A sliding rod turns a lever through a plastic roller that runs in the lever's slot. The roller needs an axle fixed to the rod. The yearly need is 100.

- Rod: 6.35 thick, with a 5 mm hole square through it.
- Roller: 10 outside, bore 6, 10.4 long. It must turn freely and must not come off.
- Lever: 8 thick, slot 10.06 wide, its middle 7.1 from the rod's face.
- Load: at the drive's limit the lever resists with 5 N m at an arm of 28, which puts 179 N across the roller. It reverses with every cycle.
- A fixed plate passes 13 from the rod's face.
- No lubrication; clean room.

The load acts 7.1 out from the rod, so the axle bends most where it enters the hole: 179 x 7.1 = 1270 N mm. On a diameter of 5.03 that gives about 102 MPa, well under the yield of 303 stainless, about 240. The steel turns easily and is passivated, so it runs dry under the roller without rusting.

The 5.03 end is pressed into the 5 mm hole, 6 deep, and a small taper starts it. The step up to the 5.95 journal stops against the rod and sets the depth without a gauge.

The journal is 10.6 long, which gives the roller 0.2 of end play. A head 8.5 across and 1.2 thick keeps the roller on, so no clip is needed; the roller goes on before pressing. The head is smaller than the lever's slot, and it ends 11.8 from the rod, 1.2 short of the fixed plate.

The model, in OpenSCAD:

```openscad
// Roller pin.

$fn = 96;

SEAT_LEAD = 0.5;  // length of the taper on the pressed end
ROLLER_L = 10.4;
ROLLER_BORE = 6;
ROLLER_PIN_SEAT = 5;
ROLLER_PLAY = 0.1;
ROLLER_PIN_IN = 6;
ROLLER_PIN_HEAD = [8.5, 1.2];

// Revolves corners [diameter, z] about z
module turned(profile) {
    rotate_extrude()
        polygon([for (c = profile) [c[0] / 2, c[1]]]);
}

// Origin: on the shoulder that is pressed against the rod
journal = ROLLER_BORE - 0.05;
seat = ROLLER_PIN_SEAT + 0.03;
neck = ROLLER_L + 2 * ROLLER_PLAY;
head = ROLLER_PIN_HEAD[0];
top = neck + ROLLER_PIN_HEAD[1];

turned([
    [0, -ROLLER_PIN_IN],
    [seat - 0.6, -ROLLER_PIN_IN],
    [seat, SEAT_LEAD - ROLLER_PIN_IN],
    [seat, 0],
    [journal, 0],
    [journal, neck],
    [head, neck],
    [head, top],
    [0, top]
]);
```
